Where a robot's main cable bundle leaves the hollow base axis, it must be held exactly on that axis, or it would whip as the turret turns. Datum is the point where the axis meets the turret's mounting face. Seen from the robot's left, two M5 threads lie 58 and 76 mm to the right of it and 34 mm to the front. That face is the floor of a milled pocket 3 mm deep, which reaches from 44 to 90 mm to the right and from 10 to 44.5 mm to the front. The bundle is to be gripped 58 mm above the face by a bought clamp, whose eye lies 24 mm to the side of its M5 screw and 15 mm off its seat. A fixed tube, 62 mm across, stands 4 mm proud round the axis, in a seal recess 84 mm across. The cable pulls with up to 50 N. A second one holds the same bundle on a flat floor lower down, so 3,000 a year are needed.

The clamp's own offsets fix its screw: 24 mm to the right of the axis and 15 mm in front, so that the eye falls on the axis. The mounting threads lie further right, beyond the seal. The bracket has to reach back over the tube.

I cut it from 3 mm DC01 and bend it once. The foot is 38 mm wide and starts 48 mm from the axis, clear of the recess. The upright is 72 mm high. Above 44 mm it widens by 34 mm towards the axis, and this arm carries the clamp. Without the notch below it, the foot would land on the tube.

At 50 N and 58 mm the upright sees 2,900 / (38 × 3² / 6) = 51 MPa in bending, and about 30 MPa in twist, as the cable runs 67 mm beside its middle. Mild steel bears both easily.

A pressed-in M5 nut takes the clamp's screw, as nobody can hold a loose nut there. Zinc plating protects the sheet.

The part in CadQuery (millimetres):

```python
"""Cable bracket."""

import cadquery as cq

CLINCH = {4: (5.4, 7.9), 5: (6.4, 8.7)}  # self-clinching nuts: shank, body

CABLE_BRACKET_FEET, CABLE_BRACKET_CLIP = [(x, -34) for x in (58, 76)], (24, -15, 58)
THICK = 3
CABLE_BRACKET_NOTCH = (48, 44, 5)  # x, z and corner: the arm overhangs the cable tube

back = CABLE_BRACKET_CLIP[1]

# the inner bend radius is one thickness
bracket = (
    cq.Workplane("YZ", origin=(14, 0, 0))
    .polyline([(-42, 0), (back, 0), (back, 72), (back - THICK, 72), (back - THICK, THICK), (-42, THICK)])
    .close()
    .extrude(86 - 14)
    .edges(cq.selectors.NearestToPointSelector((50, back - THICK, THICK)))
    .fillet(THICK)
    .edges(cq.selectors.NearestToPointSelector((50, back, 0)))
    .fillet(2 * THICK)
)

feet = cq.Workplane("XY").pushPoints(CABLE_BRACKET_FEET).circle(5.5 / 2).extrude(THICK)
clip = (
    cq.Workplane("XZ", origin=(0, back, 0))
    .center(CABLE_BRACKET_CLIP[0], CABLE_BRACKET_CLIP[2])
    .circle(CLINCH[5][0] / 2)
    .extrude(THICK)
)

notch_x, notch_z, notch_r = CABLE_BRACKET_NOTCH
notch = (
    cq.Workplane("XY", origin=(0, -50, -10))
    .box(notch_x, 50, notch_z + 10, centered=False)
    .edges("|Y")
    .fillet(notch_r)
)

result = bracket.cut(feet).cut(clip).cut(notch)
```
